Two posts keep a long lifting beam upright. One post is located along the beam. This bush guides the other, which must stay free in that direction.

Heights count from the top of the sleeve that holds the bush:
- The sleeve is 110 outside, with an 85 bore that is 92 deep.
- The chromed post is 69.7 across and slides 100 up and down at 5 mm/s.
- Along the beam, the post may lean by 7 mrad while it stands 1 mm off centre either way. Across the beam, total play stays under 0.5.
- Across the beam it also passes on a tipping moment of 4.9 kN m.
- Lowered, the beam's socket stops 14 above the sleeve.
- Grease arrives through the sleeve's wall, on the side across the beam, 45 down.
- Yearly quantity: 24.

A round bore with less than 0.5 mm of play would jam, because the lean alone takes 0.7 mm over the bush's length. So this one is 73 mm long along the beam, between two flat sides 54.4 mm apart. The post has flats to match, 54 mm apart. That leaves 0.4 mm of play across, a little less once pressed in. Along the beam it leaves 3.3 mm, where the lean and offset together need 2.7 mm.

The bush is turned from phosphor bronze tube, with a 50 mm bore and the seat in one chucking. From that bore, which sets the centre, a wire cuts the final one over the whole length. A milling cutter that reaches so deep would leave corners too round for the post's edges. The seat is 85.1 mm for a press fit and 90 mm long. A collar, 100 mm across and 8 mm high, stops it on the sleeve and leaves 6 mm to the lowered socket.

The moment acts as a couple of 75 kN over the 98 mm length. In a plain oval of 70.1 by 73 mm, a round post would bear on a strip about 2 mm wide, at some 800 MPa on average. Bronze yields and wears under that, and the play across grows. The flats meet over a width of 44 mm, at about 35 MPa on average, which greased bronze carries at this speed. A 5 mm hole 45 mm down meets the grease feed.

The post's designer is asked for the two flats, 54 mm apart and running up to the socket, where they end in a 4 mm radius. Without them the post does not enter this bush. The moment bends the flattened post at about 180 MPa, which steel C45 bears. The other post stays round, to suit its own bush.

Half a degree of twist between post and bush would use up the play across. So post and bush are both pressed in with their flats lined up along the beam. The sleeve is then turned to suit the post before its screws are tightened, but their holes allow only half a degree either way.

The part in build123d (millimetres):

```python
"""Floating bush."""

from build123d import *

POST_D, POST_FLATS = 70, 54
SLEEVE_D, SLEEVE_BORE, SLEEVE_H = 110, 85, 192
BUSH_L, BUSH_COLLAR, BUSH_PRESS = 90, (100, 8), 0.1
TURNED_BORE = 50  # the wire starts from it
BUSH_BORE = (POST_FLATS + 0.4, POST_D + 3)  # between the flat sides, and along the beam
GREASE_HOLE = 5
GUIDE_NIPPLE_Z = SLEEVE_H - BUSH_L / 2
CUT = Mode.SUBTRACT
X = Vector(1, 0, 0)


def rod(d, start, way, length, mode=Mode.ADD):
    with Locations(Plane(start, z_dir=way)):
        Cylinder(d / 2, length, align=(Align.CENTER, Align.CENTER, Align.MIN), mode=mode)


def half_section(*corners):
    """The section of a turned piece from its corners (diameter, z) or (diameter, z, chamfer)."""
    spots, points = [Vector(c[0] / 2, c[1]) for c in corners], []
    for k, (corner, spot) in enumerate(zip(corners, spots)):
        beside = (spots[k - 1], spots[(k + 1) % len(spots)])
        points += [spot + (other - spot).normalized() * corner[2] for other in beside] if len(corner) > 2 else [spot]
    with BuildSketch(Plane.XZ) as section:
        Polygon(*points, align=None)
    return section.sketch


def round_bush():
    outside = SLEEVE_BORE + BUSH_PRESS
    with BuildPart() as piece:
        revolve(half_section((TURNED_BORE, -BUSH_L), (outside, -BUSH_L, 1), (outside, 0), (BUSH_COLLAR[0], 0), (BUSH_COLLAR[0], BUSH_COLLAR[1], 1), (TURNED_BORE, BUSH_COLLAR[1])))
    return piece.part


side, end, top = BUSH_BORE[0] / 2, BUSH_BORE[1] / 2, BUSH_COLLAR[1]

with BuildPart() as bore:  # round ends between flat sides, which are chamfered at the top to lead the post in
    Cylinder(end, 4 * BUSH_L)
    with BuildSketch(Plane.XZ.offset(-2 * end)):
        Polygon((-side, -BUSH_L), (side, -BUSH_L), (side, top - 1), (side + 1, top), (-side - 1, top), (-side, top - 1), align=None)
    extrude(amount=4 * end, mode=Mode.INTERSECT)

with BuildPart() as piece:
    add(round_bush())
    add(bore.part, mode=CUT)
    rod(GREASE_HOLE, (0, 0, GUIDE_NIPPLE_Z - SLEEVE_H), X, SLEEVE_D, CUT)  # it is pressed in facing the nipple

result = piece.part
```
